- Lets an M6 bolt be tightened fully through a soft plastic tank mount on a spray drone.
- The stack, from the top: square nut, 4 mm plastic shelf with an 8.3 mm hole, 22 mm tank lug, 3 mm rubber cushion, steel washer.
- The lug's hole tapers from 9.3 mm below to about 8.5 mm above. The washer's hole is 6.4 mm.
- The bolt is drawn up to 3 N m. Lug and shelf must not feel that preload.
- The cushion should end up squeezed by 0.7 mm, to take up scatter in the tank.
- Pesticide, fertiliser and water run over it.
- 8,000 a year.

Nut and washer must meet on metal, so the length decides everything: 4 mm of shelf, 22 mm of lug and 2.3 mm of squeezed cushion make 28.3 mm. Tightening stops there, so the rubber's squeeze doesn't depend on the torque. It still follows the tank's scatter: a lug 0.3 mm thicker makes it 1 mm, one 0.3 mm thinner 0.4 mm, and under 21.3 mm of lug none is left.

Drawn tube of 8 mm with a 0.8 mm wall passes the 8.3 mm hole and clears the bolt with a 6.4 mm bore. At 3 N m the M6 pulls about 3 / (0.2 × 0.006) = 2,500 N. Over 18 mm² of wall that is 138 MPa, which 304 stainless bears without yielding, and it resists rust under fertiliser.

No turning is needed: the tube is sawn to length and tumbled to take off the burrs.

The part in CadQuery (millimetres):

```python
"""Tank sleeve."""

import cadquery as cq

SHELF_Z = 310
LUG_UNDER = 288
SHELF_T = 4
SPACER_D = 8
SPACER_WALL = 0.8
CUSHION_T = 3
CUSHION_NIP = 0.7
SPACER_FOOT = LUG_UNDER - CUSHION_T + CUSHION_NIP
SPACER_L = SHELF_Z + SHELF_T - SPACER_FOOT

sleeve = (
    cq.Workplane("XY")
    .circle(SPACER_D / 2)
    .circle(SPACER_D / 2 - SPACER_WALL)
    .extrude(SPACER_L)
)

result = sleeve
```
